A motor's terminal box stands on its frame. This is the box's floor, which carries the terminals. Datum: the box's centre on the floor's underside; x runs rearward, y across.

- The frame's top is flat for 53 mm to either side, with M6 threads at (±80, ±37). A gasket squeezed to 1 mm lies between.
- Six winding leads, 6 mm thick, rise through a 32 x 56 mm window in the frame, centred at x = -70. A rubber bush, 3 mm thick, is pressed into this floor's window: it grips the leads, and keeps them off the metal and the motor's cooling air out of the box.
- The box's wall stands above on its own 1 mm gasket. Its rim is 188 x 169 mm, its opening 177 x 154 mm with filled corners, and its M5 threads are at (±86.5, ±75.5), open downward.
- The terminal board has two M6 holes, at (-8, 14) and (32, 14). The leads bend down beside it and need room below its studs.
- An M8 earth terminal is needed near the cable entries, on the -y side.
- IP23; 1,000 a year.

One piece has to offer seats at several heights, which a casting gives for nothing. I pour it in A356 in a steel mould, face the underside and machine only seats, lip and holes.

The floor is 5 mm thick within a 10 mm high edge. A lip rises 3 mm further and fits inside the wall with 0.4 mm of play, so the wall centres itself.

The wall's screws come from below, where only 1 mm is left above the frame. Their 5.5 mm holes are countersunk to 11.2 mm, and the heads lie flush.

The board stands on two posts with seats 16 mm above the underside, which leaves the leads room to bend. The earth post is 21 mm high at (66, -56), tapped M8 for 15 mm. Four bosses, with seats 6 mm above the underside, take the screws into the frame.

The lead window is 30 x 56 mm with 8 mm corners, over the frame's own.

The part in CadQuery (millimetres):

```python
"""Box base."""

from math import radians, tan
import cadquery as cq

CAST_R = 2  # in the corners of cast hollows
PITCH = {3: 0.5, 4: 0.7, 5: 0.8, 6: 1, 8: 1.25, 10: 1.5, 12: 1.75}
TAP_DRILL = {3: 2.5, 4: 3.3, 5: 4.2, 6: 5, 8: 6.8, 10: 8.5, 12: 10.2}
CLEAR = {3: 3.4, 4: 4.5, 5: 5.5, 6: 6.6, 8: 9, 10: 11}
RUN_OUT = 1.75  # pitches drilled past a blind thread
WINDOW_X, WINDOW_L, WINDOW_W, WINDOW_R = 114, 32, 56, 8  # way of the winding leads
BOX_X, BOX_L, BOX_W, BOX_R, BOX_DRAFT = 184, 190, 171, 3, 1.5
BASE_H = 10
RIM_L, RIM_W = BOX_L - 1.8, BOX_W - 1.8
BAND_W = 50
BAND_DEPTH = 1
BOX_SCREW = (86.5, 75.5)
WALL_SINK_D = 11.2
BOX_INNER, BOX_CORNER = (88.5, 77), 19  # half sizes inside the wall; the chamfer that fills its corners, before rounding
BOX_FLOOR, LIP_H, LIP_PLAY, LIP_T = 5, 3, 0.4, 3.5
BASE_SCREW = (80, 37)
BASE_SEAT = 6
BOARD_X, BOARD_Y = 12, 14  # away from the entries, to leave the supply cable its room
BOARD_SEAT = 16
STUD_PITCH = 40
EARTH_AT, EARTH_SEAT, EARTH_THREAD, BOARD_THREAD = (66, -56), 21, 15, 11.5


def corners(x, y):
    return [(x, y), (-x, y), (-x, -y), (x, -y)]


def level(z):
    return cq.Workplane("XY", origin=(0, 0, z))


def drilled_depth(size, thread):
    return round(thread + RUN_OUT * PITCH[size], 1)


def tapped(size, thread):
    """The cutter of a blind thread, down from its mouth at the origin."""
    core, deep = TAP_DRILL[size] / 2, drilled_depth(size, thread)
    return (
        cq.Workplane("XZ")
        .polyline([
            (0, 1),
            (size / 2, 1),
            (size / 2, -thread),
            (core, -thread),
            (core, -deep),
            (0, -deep - core * tan(radians(20))),
        ])
        .close()
        .revolve(360, (0, 0, 0), (0, 1, 0))
        .val()
    )


def rounded(length, width, r):
    return cq.Sketch().rect(length, width).vertices().fillet(r).reset()


BOX_SCREWS = corners(*BOX_SCREW)
BASE_SCREWS = corners(*BASE_SCREW)
BOARD_SCREWS = [(BOARD_X + side * STUD_PITCH / 2, BOARD_Y) for side in (-1, 1)]


def box_opening(inset=0.0):
    """The inside of the wall, whose corners are filled for the screws of lid and base."""
    x, y = (half - inset for half in BOX_INNER)
    cut = BOX_CORNER - 0.586 * inset
    return (
        cq.Sketch()
        .rect(2 * x, 2 * y)
        .vertices()
        .chamfer(cut)
        .reset()
        .vertices()
        .fillet(max(10 - inset, 4))
        .reset()
    )


top = BASE_H + LIP_H

# A shallow band runs down both ends.
bands = (
    level(BASE_H + 1)
    .rarray(RIM_L + 2 * (3 - BAND_DEPTH), 1, 2, 1)
    .placeSketch(rounded(6, BAND_W + 1.5, 2.5))
    .extrude(-BASE_H - 1, taper=-BOX_DRAFT)
)

# The cast hollow, with rounded corners.
hollow = (
    level(top)
    .placeSketch(box_opening(LIP_PLAY + LIP_T - 0.5))
    .extrude(BOX_FLOOR - top, taper=3)
    .faces("<Z")
    .edges()
    .fillet(CAST_R)
)

base = (
    level(BASE_H + 1)
    .placeSketch(rounded(RIM_L, RIM_W, BOX_R))
    .extrude(-BASE_H - 1, taper=BOX_DRAFT)
    .cut(bands)
    .cut(level(BASE_H).rect(2 * BOX_L, 2 * BOX_W).extrude(LIP_H))
    .union(level(BASE_H).placeSketch(box_opening(LIP_PLAY)).extrude(LIP_H))
    .cut(hollow)
)

for points, r, high in ((BASE_SCREWS, 7.5, BASE_SEAT), (BOARD_SCREWS, 9, BOARD_SEAT), ([EARTH_AT], 9.5, EARTH_SEAT)):
    boss = cq.Solid.makeCone(r + 0.05 * high, r, high)
    base = base.union(level(1).pushPoints(points).eachpoint(boss))

lead_window = (
    cq.Workplane("XY", origin=(WINDOW_X - BOX_X + 1, 0, 0))
    .placeSketch(rounded(WINDOW_L - 2, WINDOW_W, WINDOW_R))
    .extrude(BASE_H)
)

base = (
    base.cut(lead_window)
    .cut(level(BOARD_SEAT).pushPoints(BOARD_SCREWS).circle(10).extrude(3))
    .cut(level(EARTH_SEAT).pushPoints([EARTH_AT]).circle(10).extrude(3))
    .copyWorkplane(level(BASE_SEAT + 10))
    .pushPoints(BASE_SCREWS)
    .cboreHole(CLEAR[6], 12, 10)
    .faces("<Z")
    .workplane(origin=(0, 0, 0))
    .pushPoints(BOX_SCREWS)
    .cskHole(CLEAR[5], WALL_SINK_D, 90)
    .cut(level(BOARD_SEAT).pushPoints(BOARD_SCREWS).eachpoint(tapped(6, BOARD_THREAD)))
    .cut(level(EARTH_SEAT).pushPoints([EARTH_AT]).eachpoint(tapped(8, EARTH_THREAD)))
)

result = base
```
